- Rotating hub of a spoked, motor-driven wheel. Datum: wheel's middle plane, z outward.
- Spokes: 2 mm, ten a side on a 131 mm circle, bearing 17 mm from the datum; their elbows suit 3 mm of metal.
- Ring gear: steel, 112.08 mm outside, z = 6 to 18, 21 Nm peak. Planets inside it reach 105 mm diameter and z = 17.5. Their carrier stands still beside them: 80 mm diameter to z = 24, then a boss of at most 28 mm to z = 28.3.
- Bearing 6202 (35 x 11 mm) from z = 29; seal 25 x 5 mm from z = 41.
- Motor rotor: 106 mm diameter; enters at z = -30.
- Inner cover: 112.44 mm spigot, ten M3 screws on a 119 mm circle at z = -30.
- Wheel disc: seats at z = 35, 92 mm hole, five M4 screws on a 105 mm circle.
- The motor must come out with the spokes laced.
- Bumps: 600 N radial. Wet grass. 800 a year.

Every seat has to run true to the others, so each would be turned whatever the blank. At 800 a year I turn the whole shell from 6061 bar. More than 3 kg of bar becomes about 0.6 kg, but a casting would need a die or a pattern, and the same cuts at the seats.

The mouth is 125.5 mm outside, within the spoke circle, so cover and motor come out of a laced wheel. The 112.5 mm bore clears the rotor by 3.25 mm all round. Mouth, ring seat, bearing seat and seal seat are cut in one chucking. The seal's rubber is about 25.25 mm outside until it is pressed in, so a sharp 25 mm edge at z = 46 could shave it and let water by. A chamfer 0.7 mm long at 20 degrees to the axis opens that edge to 25.5 mm, and leaves the seal 4.3 mm of full seat.

Two 3 mm flanges, 142 mm across, carry the spokes, with 4.2 mm of metal outside each 2.6 mm hole. The ring gear stops against a ledge at z = 18. Inside the ledge the shell steps back another 1 mm, which leaves the planets 1.5 mm. An 8 mm web carries the load to the bearing, and the thicker rim outside it takes the disc's threads.

CAD program (build123d, mm):

```python
"""Hub shell. It carries both spoke flanges, so that cover and motor come out of the laced wheel."""

from math import cos, radians, sin
from build123d import *

Z = Vector(0, 0, 1)
BELOW = (Align.CENTER, Align.CENTER, Align.MAX)
PITCH = {3: 0.5, 4: 0.7, 5: 0.8, 6: 1, 8: 1.25}
LEAD_IN = 0.5
SEAT_PRESS = 0.02
OUTER_BEARING_Z = 29
SEAL_Z = (-47.5, 41)
RING_D = 112
RING_Z = 6
RING_WIDTH = 12
RING_LEDGE, PLANET_RELIEF = 107, 1  # inside the ring gear's ledge the shell stands back from the planets, beyond the hub's end play
SHELL_D, SHELL_BORE, MOUTH_D, MOUTH_Z, SHELL_ROOM = 119, 112.5, 125.5, -30, 90
FLANGE_D, FLANGE_Z, FLANGE_T, HUB_BOSS = 142, 17, 3, 44
COVER_PCD = 119
COVER_SCREWS = 10
SHELL_THREAD = 8.5
BEARINGS = {"6202": (15, 35, 11), "6803": (17, 26, 5), "608": (8, 22, 7), "6005": (25, 47, 12)}
SEAL = (15, 25, 5)
SEAL_ENTRY = (0.5, 0.7)  # on diameter, axial: chamfer of 20 degrees that leads the seal's oversize rubber into its seat
SPOKES = 10
SPOKE_PCD = 131
SPOKE_HOLE = 2.6
DISC_HOLE = 92
DISC_Z = 35
DISC_PCD, DISC_SCREWS, DISC_SEAT = 105, 5, 118


def polar(r, angle):
    return r * cos(radians(angle)), r * sin(radians(angle))


def facing(point, normal):
    """A place at point whose z axis is normal."""
    return Plane(point, z_dir=normal).location


SPOKE_PLACES = [Rot(0, 0, 180 * k / SPOKES) * Rot(180 * (k % 2), 0, 0) for k in range(2 * SPOKES)]


def bearing_seat(number, press=SEAT_PRESS):
    """Diameter and depth of the seat of a bearing's outer ring."""
    return BEARINGS[number][1] - press, BEARINGS[number][2]


def oblong(u0, v0, u1, v1, radius=None):
    return [(u, v, radius) if radius else (u, v) for u, v in ((u0, v0), (u1, v0), (u1, v1), (u0, v1))]


def turned(corners, mode=Mode.ADD):
    """A section revolved about z; a corner is (diameter, z) or (diameter, z, radius)."""
    with BuildSketch() as section:
        Polygon(*[(c[0] / 2, c[1]) for c in corners], align=None)
        for d, z, radius in (c for c in corners if len(c) == 3):
            fillet(section.vertices().sort_by_distance((d / 2, z, 0))[0], radius)
    revolve(Plane.XZ * section.sketch, Axis.Z, mode=mode)


def holes(places, d, reach=8):
    """Holes through one wall, along the z axis of each place."""
    with Locations(*places):
        Hole(d / 2, reach)


def tapped(places, size, depth):
    """Blind threads below each place, drilled three pitches deeper."""
    with Locations(*places):
        Cylinder(size / 2, depth, align=BELOW, mode=Mode.SUBTRACT)
        Cylinder((size - PITCH[size]) / 2, depth + 3 * PITCH[size], align=BELOW, mode=Mode.SUBTRACT)


def shell_outside():
    top, flange_face = SEAL_Z[1] + SEAL[2], FLANGE_Z + FLANGE_T
    return [(MOUTH_D - 1, MOUTH_Z), (MOUTH_D, MOUTH_Z + LEAD_IN), (MOUTH_D, -flange_face), (FLANGE_D, -flange_face), (FLANGE_D, flange_face), (SHELL_D, flange_face), (SHELL_D, DISC_Z - LEAD_IN), (DISC_SEAT, DISC_Z),
            (DISC_HOLE - 0.5, DISC_Z), (DISC_HOLE - 0.5, DISC_Z + 1), (DISC_HOLE - 2.5, DISC_Z + 2), (HUB_BOSS + 6, DISC_Z + 2), (HUB_BOSS, DISC_Z + 5), (HUB_BOSS, top - 1), (HUB_BOSS - 2, top)]


def shell_inside():
    (seat, width), ledge = bearing_seat("6202"), RING_Z + RING_WIDTH
    return [(SHELL_BORE + 1, MOUTH_Z), (SHELL_BORE, MOUTH_Z + LEAD_IN), (SHELL_BORE, RING_Z - 1), (RING_D, RING_Z), (RING_D, ledge),
            (RING_LEDGE, ledge), (RING_LEDGE, ledge + PLANET_RELIEF), (SHELL_ROOM, ledge + PLANET_RELIEF), (SHELL_ROOM, OUTER_BEARING_Z),
            (seat + 1, OUTER_BEARING_Z), (seat, OUTER_BEARING_Z + LEAD_IN), (seat, OUTER_BEARING_Z + width), (SEAL[1], OUTER_BEARING_Z + width),
            (SEAL[1], SEAL_Z[1] + SEAL[2] - SEAL_ENTRY[1]), (SEAL[1] + SEAL_ENTRY[0], SEAL_Z[1] + SEAL[2])]


with BuildPart() as shell:
    turned(shell_outside() + shell_inside()[::-1])
    turned(oblong(SHELL_D, -FLANGE_Z, FLANGE_D, FLANGE_Z), Mode.SUBTRACT)
    holes([place * Pos(SPOKE_PCD / 2, 0, FLANGE_Z) for place in SPOKE_PLACES], SPOKE_HOLE)
    tapped([facing((*polar(COVER_PCD / 2, 360 * k / COVER_SCREWS), MOUTH_Z), -Z) for k in range(COVER_SCREWS)], 3, SHELL_THREAD)
    tapped([Pos(0, 0, DISC_Z) * p for p in PolarLocations(DISC_PCD / 2, DISC_SCREWS)], 4, SHELL_THREAD)

result = shell.part
```
